- Stiffens the right angle between a bracket's upright plate and the saddle it stands on.
- Datum: the inner corner, on the bracket's centre line.
- Upright: 42 mm wide, rising 106 mm above the saddle. Its M3 screws come through 10 and 29 mm up.
- Saddle: runs back 58 mm, with a raised lug over the last 6 mm. One M3 screw comes up through it 24 mm from the corner.
- Saddle screw heads: 9 mm across, 13 mm each side of the centre line, 11 and 37 mm back.
- Two 7 mm bolt heads slide along the saddle, also 13 mm each side, and come as near as 30 mm to the corner.
- Four M3 screw heads stand out 3 mm from the upright's back, 67 mm above the saddle: 5.5 mm across, 7.5 and 17.5 mm each side of the centre line.
- A jam pushes the upright backward with 180 N, up to 49 mm above the saddle.
- Yearly need: 60.

The upright's own foot screws sit in one row and resist tipping poorly. A rib behind it turns the push into pressure on the saddle. The jam gives 180 N × 49 mm = 8.8 N m; with a foot 38 mm long, the pull at the corner is about 232 N, light work for M3 screws.

The rib is 8 mm thick. That leaves 2.5 mm beside each M3 thread and keeps it 4.5 mm from the saddle's screw heads and 5.5 mm from the sliding bolts. Its top passes between the inner two screw heads on the upright's back with 0.75 mm on each side, so it can't be thicker there. The foot ends 14 mm before the lug.

It rises 66 mm, past the line of the push, and tapers from the foot to 10 mm at the top, where little moment is left. The threads are 8 mm deep: two in the front edge and one in the base, far enough apart not to meet. It is milled from 6061-T6 plate and anodised.

The part in build123d (millimetres):

```python
"""Wheel gusset. From the inner corner: x back along the saddle, y up. The bracket's centre line lies at z = 4, mid-thickness."""

from build123d import *

LEFT = (-1, 0, 0)
FRONT = (0, -1, 0)
PITCH = {3: 0.5, 4: 0.7, 5: 0.8, 6: 1, 8: 1.25, 10: 1.5, 12: 1.75, 20: 1.5}
GUSSET_T, GUSSET_FOOT, GUSSET_TOP, GUSSET_H = 8, 38, 10, 66
GUSSET_SCREW_Z, GUSSET_SCREW_U = (10, 29), 24


def facing(spot, out, x=None):
    return Plane(origin=spot, x_dir=x, z_dir=out).location


def prism(points, height, plane=Plane.XY, mode=Mode.ADD):
    """An extruded outline; a third number at a corner is its radius."""
    with BuildSketch(plane) as outline:
        with BuildLine():
            Polyline(*[p[:2] for p in points], close=True)
        make_face()
        for u, v, r in (p for p in points if len(p) == 3):
            fillet(outline.vertices().sort_by_distance((u, v, 0))[0], r)
    extrude(outline.sketch, height, dir=plane.z_dir, mode=mode)


def drill(spots, out, d, depth, lead_in=0):
    below = dict(align=(Align.CENTER, Align.CENTER, Align.MAX), mode=Mode.SUBTRACT)
    with Locations(*[facing(s, out) for s in spots]):
        Cylinder(d / 2, depth, **below)
        if lead_in:
            Cone(d / 2, d / 2 + lead_in, lead_in, **below)


def tap(spots, out, m, depth):
    """A blind thread, with its core drilled three pitches deeper. A thread right through is a plain hole of its size."""
    drill(spots, out, m, depth)
    drill(spots, out, round(m - PITCH[m], 1), depth + 3 * PITCH[m])


with BuildPart() as p:
    prism([(0, 0), (GUSSET_FOOT, 0), (GUSSET_FOOT, 4), (GUSSET_TOP, GUSSET_H), (0, GUSSET_H)], GUSSET_T)
    tap([(0, z, GUSSET_T / 2) for z in GUSSET_SCREW_Z], LEFT, 3, 8)
    tap([(GUSSET_SCREW_U, 0, GUSSET_T / 2)], FRONT, 3, 8)

result = p.part
```
